Inside a battery's junction block, current has to get from the plus cable's stud to the main relay: 40 A continuous, 120 A for ten seconds.

Datum: centre of the relay's pole, an M5 thread in a flat face 11 mm across. The stud, also M5, is 46 mm along and 15 mm aside. Its collar lies at the same level as the pole. On the bar at the relay come a ring terminal and a bolt; at the stud, a cable lug and a nut. Both joints have conical washers 11 mm across and must keep their contact for the car's life. The relay's other pole lies 26 mm from the datum, on the side away from the stud. Warm, dry, enclosed. We build 200,000 packs a year with one of these each.

Pole and stud lie level, so the bar stays flat: one stroke of a compound die cuts outline and holes, with no bends to hold in tolerance.

It is copper, 13 x 1.9 mm. That carries 40 / 24.7 = 1.6 A/mm², and 4.9 during the ten-second peak. At a 5.5 mm hole 14.3 mm² remain, or 2.8 A/mm² at 40 A, and there the lug or the pole's face lies against it as well. The width also covers the pole's 11 mm face with 1 mm to spare on each side.

The bar starts straight from the pole, crosses the 15 mm offset at 45° and runs straight onto the stud, away from the relay's other pole. Each end stops 6.5 mm past the centre of its hole. Tumbling takes off the burr, and 5 µm of tin keeps the bolted faces from oxidising.

The part in OpenSCAD (millimetres):

```openscad
// Plus input bar. x and y are measured from the junction block's origin, not from the relay's pole,
// which lies at [-22, -51]. The bar's underside, on pole and collar, is z = 0.

$fn = 96;
eps = 0.01;

M5_CLEAR = 5.5;
RELAY = [-22, -38];
RELAY_POLE = 13;
BAR_W = 13;
BAR_T = 1.9;
IN_PLUS = [24, -66];
END_R = 2;      // corners at the ends of the bar
INNER_R = 2;    // inside of the bends
OUTER_R = INNER_R + BAR_W;

pole = RELAY - [0, RELAY_POLE];
way = [pole, [-5, pole.y], [10, IN_PLUS.y], IN_PLUS];

function unit(v) = v / norm(v);

// The arc that rounds the corner p = [x, y, radius] between its neighbours.
function rounded(before, p, after) =
    let (
        here = [p.x, p.y],
        a = unit([before.x, before.y] - here),
        b = unit([after.x, after.y] - here),
        half = acos(a * b) / 2,
        centre = here + unit(a + b) * p.z / sin(half),
        start = here + a * p.z / tan(half) - centre,
        turn = (a.y * b.x - a.x * b.y > 0 ? 1 : -1) * (180 - 2 * half),
        steps = ceil($fn * abs(turn) / 360)
    )
    [for (i = [0 : steps])
        let (t = turn * i / steps)
        centre + [start.x * cos(t) - start.y * sin(t),
                  start.x * sin(t) + start.y * cos(t)]];

// A closed outline through corners [x, y, radius].
module outline(points) {
    n = len(points);
    polygon([for (i = [0 : n - 1])
        each rounded(points[(i + n - 1) % n], points[i], points[(i + 1) % n])]);
}

// The outline of a flat bar along a centre line, ending half a width past its two holes.
module track(way) {
    w = BAR_W / 2;
    shift = w * tan(45 / 2);    // the bends turn by 45 degrees
    outline([
        [way[0].x - w, way[0].y + w, END_R],
        [way[1].x + shift, way[1].y + w, OUTER_R],
        [way[2].x + shift, way[2].y + w, INNER_R],
        [way[3].x + w, way[3].y + w, END_R],
        [way[3].x + w, way[3].y - w, END_R],
        [way[2].x - shift, way[2].y - w, OUTER_R],
        [way[1].x - shift, way[1].y - w, INNER_R],
        [way[0].x - w, way[0].y - w, END_R]
    ]);
}

difference() {
    linear_extrude(BAR_T) track(way);
    for (p = [way[0], way[3]])
        translate([p.x, p.y, -eps])
            cylinder(d = M5_CLEAR, h = BAR_T + 2 * eps);
}
```
